A hydraulic motor and its valve block stick out on the inboard side of a track drive, where rocks and stumps can hit them; this guard shields them from above, behind and below. It closes round the edge of a 20 mm drive plate, which has a 150 mm radius about the drive's axis and two tangent edges that drop toward the front, the upper at 22° and the lower at 4°, until they meet an end plate 255 mm ahead of the axis. The valve block ends 85 mm inboard of the drive plate's outboard face. The inboard side must stay open for hoses, and track shoes pass at 229 mm from the axis. Yearly need: 600.

The guard follows the drive plate, so a single strip can do the whole job. I cut it by laser from 8 mm S355, 100 mm wide, and roll it through 198° to an inside radius of 150 mm, with a straight leg at each end.

Flush with the plate's outboard face, 100 mm of width carries the guard 15 mm past the valve block. A rock that scrapes along the side meets the strip's edge first. The outside radius of 158 mm leaves 71 mm to the shoes, so mud can fall through.

The legs are cut square, which keeps the blank a plain rectangle. Each therefore touches the end plate with one corner, and the weld fills the wedge. It is welded to both plates and so also stiffens the drive plate's free edge.

CAD program (CadQuery, mm):

```python
"""Motor guard."""

import math
import cadquery as cq

FRAME_REAR = -275
WALL = 8
END_T = 20
DRIVE_PLATE_R = 150
GUARD_SLOPES = (22, 4)
GUARD_W = 100


def polar(r, degrees, about=(0, 0)):
    return about[0] + r * math.cos(math.radians(degrees)), about[1] + r * math.sin(math.radians(degrees))


def guard_leg(k, corner):
    """Length of the guard's upper (0) or lower (1) leg, from its tangent point until the corner at that radius meets the end plate."""
    slope = math.radians(GUARD_SLOPES[k])
    return (-(FRAME_REAR + END_T) + (-1, 1)[k] * corner * math.sin(slope)) / math.cos(slope)


def guard_path(radius, legs):
    """Upper end, upper tangent point, rearmost point, lower tangent point and lower end of the guard's line at that radius."""
    upper, lower = polar(radius, 90 + GUARD_SLOPES[0]), polar(radius, GUARD_SLOPES[1] - 90)
    return polar(-legs[0], GUARD_SLOPES[0], upper), upper, (radius, 0), lower, polar(-legs[1], GUARD_SLOPES[1], lower)


GUARD_LEGS = guard_leg(0, DRIVE_PLATE_R + WALL), guard_leg(1, DRIVE_PLATE_R)

inner, outer = guard_path(DRIVE_PLATE_R, GUARD_LEGS), guard_path(DRIVE_PLATE_R + WALL, GUARD_LEGS)
guard = (
    cq.Workplane("XY")
    .moveTo(*inner[1])
    .lineTo(*inner[0])
    .lineTo(*outer[0])
    .lineTo(*outer[1])
    .threePointArc(outer[2], outer[3])
    .lineTo(*outer[4])
    .lineTo(*inner[4])
    .lineTo(*inner[3])
    .threePointArc(inner[2], inner[1])
    .close()
    .extrude(GUARD_W)
)

result = guard
```
